Please design the top sheet of an enclosed pipetting cabinet. It lies on a steel frame 1396 mm wide and carries two filter sets, of about 2 and 3 kg. Air must not leak past the filters.

x runs from the middle, y back from the door's face.
- Extent: y 35 to 745. The frame's inner opening is 1316 x 633 mm.
- Frame screws M4: x ±200 and ±600 at y 723; x ±678 at y 130.
- Intake filter: 220 mm square, centre (0, 346). Exhaust filter: 280 mm square, centre (443, 376). Each has a 14 mm rim that seals on the sheet.
- Each filter is clamped by four M4 pillars, 4.5 mm outside its edges and 60 mm off centre, turned by 90° from side to side.
- Each cover has four M4 screws: x ±100 from its filter's centre, y ±157.5 (intake) or ±187.5 (exhaust).
- UV lamp below: M4 at x ±200, y 140.
- One fan lead, 3 mm thick, for each filter, with a 14 mm grommet of 9 mm bore, 20 mm behind it and under its cover.

The underside sees UV and ethanol. Yearly need: 150.

The sheet has to be flat under the filter rims and must take sixteen M4 threads from above. I choose 4 mm aluminium 5052, laser cut to 1395 x 710 mm, then drilled, tapped and powder coated.

The thickness comes from the threads and the span. Four millimetres gives M4 more than five turns; 2 mm would give fewer than three and need nuts inside the chamber. A 2 mm sheet would also sag eight times as far under the filters, since stiffness follows the cube of thickness.

The air openings are 192 and 252 mm square, exactly the filters less their 14 mm rims, so the whole rim is left for the gasket. Their corners are R5.

The lead holes lie outside the gaskets, and a 3 mm lead alone would leave about 57 mm² of its grommet's 9 mm bore open between the chamber and the cover. So each bore is filled with neutral-curing silicone round its lead before the cover goes on; it withstands the UV and ethanol below. Whoever changes a fan lead has to cut the filling out and renew it.

Screws into the frame and lamp pass through 5 mm holes, which allow for the welded frame's tolerance. The sheet stays flat without bends; the frame holds up its edges.

The part in CadQuery (millimetres):

```python
"""Roof. The origin lies on the underside, in the middle of the width and 386.5 mm behind the door's face."""

import cadquery as cq


def spots(xs, ys):
    return [(x, y) for x in xs for y in ys]


def pair(half, middle=0):
    return [middle - half, middle + half]


WIDTH, DEPTH = 1420, 745
NOSE_R = 35
SURROUND_T = 12
HOUSING_Y = 200
HOUSING_X = {"intake": 0, "exhaust": 443}
HOUSING_W = {"intake": 292, "exhaust": 352}
HALF = WIDTH / 2
TUBE = 40
SHEET_T, ROOF_T = 2, 4
FRAME_X, FRAME_Y = HALF - SURROUND_T, (30, DEPTH - SHEET_T)
MID_Y = sum(FRAME_Y) / 2
FRAME_D = FRAME_Y[1] - FRAME_Y[0]
UPRIGHT_X = FRAME_X - TUBE / 2
LONG_Y = pair((FRAME_D - TUBE) / 2, MID_Y)
ROOF_SCREWS = spots((-600, -200, 200, 600), LONG_Y[1:]) + spots(pair(UPRIGHT_X), [130])
FILTER_W = {"intake": 220, "exhaust": 280}
FILTER_RIM = 14
HOUSING_AT = {air: (HOUSING_X[air], HOUSING_Y + HOUSING_W[air] / 2) for air in HOUSING_X}
LAMP_SCREWS = spots(pair(200), [140])
GROMMET_D = 14  # the grommet's bore is filled with silicone round the lead
GROMMETS = [(x, y + FILTER_W[air] / 2 + 20) for air, (x, y) in HOUSING_AT.items()]

# Top face of the roof, with y measured from the front of the cabinet
top = cq.Workplane("XY", origin=(0, -MID_Y, ROOF_T))

roof = (
    top.moveTo(0, (NOSE_R + DEPTH) / 2)
    .rect(2 * FRAME_X - 1, DEPTH - NOSE_R)
    .extrude(-ROOF_T)
    .edges("|Z")
    .fillet(2)
)

for air, (x, y) in HOUSING_AT.items():
    opening = FILTER_W[air] - 2 * FILTER_RIM
    roof = roof.cut(
        top.moveTo(x, y).rect(opening, opening).extrude(-ROOF_T).edges("|Z").fillet(5)
    )

roof = roof.copyWorkplane(top).pushPoints(ROOF_SCREWS + LAMP_SCREWS).hole(5)
roof = roof.copyWorkplane(top).pushPoints(GROMMETS).hole(GROMMET_D)

for air, (x, y) in HOUSING_AT.items():
    reach = FILTER_W[air] / 2 + 4.5
    pillars = [(x + 60, y + reach), (x - reach, y + 60), (x - 60, y - reach), (x + reach, y - 60)]
    brim_screws = spots(pair(100, x), pair(HOUSING_W[air] / 2 + 11.5, y))
    roof = roof.copyWorkplane(top).pushPoints(pillars + brim_screws).hole(4)

result = roof
```
